One part is wanted for two places in an indoor robot, 100 a year in all. On each drive axle it keeps the wheel on: the hub's face is 26 mm across with a 12 mm bore, the axle ends 1 mm inside that face, and its M5 thread is 11 deep. On each of two upright guide pins, 10 mm across with an M5 thread 12 deep, it backs a rubber ring of 22 mm outside and 10.5 mm bore that ends the suspension's travel. The screws are M5 x 12. A wheel can pull outward with 260 N; each guide pin carries about 50 N when the robot is lifted.

Both places need a stiff disc under an M5 screw, so one size can serve. The rubber ring sets the outside at 22 mm, which backs it fully. On the wheel the same disc bears on the hub from the 12 mm bore outward, a ring 5 mm wide.

An ordinary thin washer could dish, because on the axle it spans a 12 mm hole with a 1 mm gap beneath. I make it 3 mm thick. The 12 mm screw then still has 8 mm of thread in the axle and 9 mm in the pin.

The bore is 5.5 mm, a normal clearance for M5. It is turned from 303 stainless bar, which cuts freely and needs no plating, and the parted face is ground so that both faces sit flat.

CAD program (FreeCAD, mm):

```python
"""End washer."""

import FreeCAD as App
import Part
from FreeCAD import Vector

END_WASHER = (22, 5.5, 3)  # outside, bore, length


def rod(d, z0, z1):
    """A cylinder from z0 to z1 on the Z axis."""
    return Part.makeCylinder(d / 2, z1 - z0, Vector(0, 0, z0))


def ring(outside, bore, length):
    return rod(outside, 0, length).cut(rod(bore, 0, length))


result = ring(*END_WASHER)
Part.show(result)
```
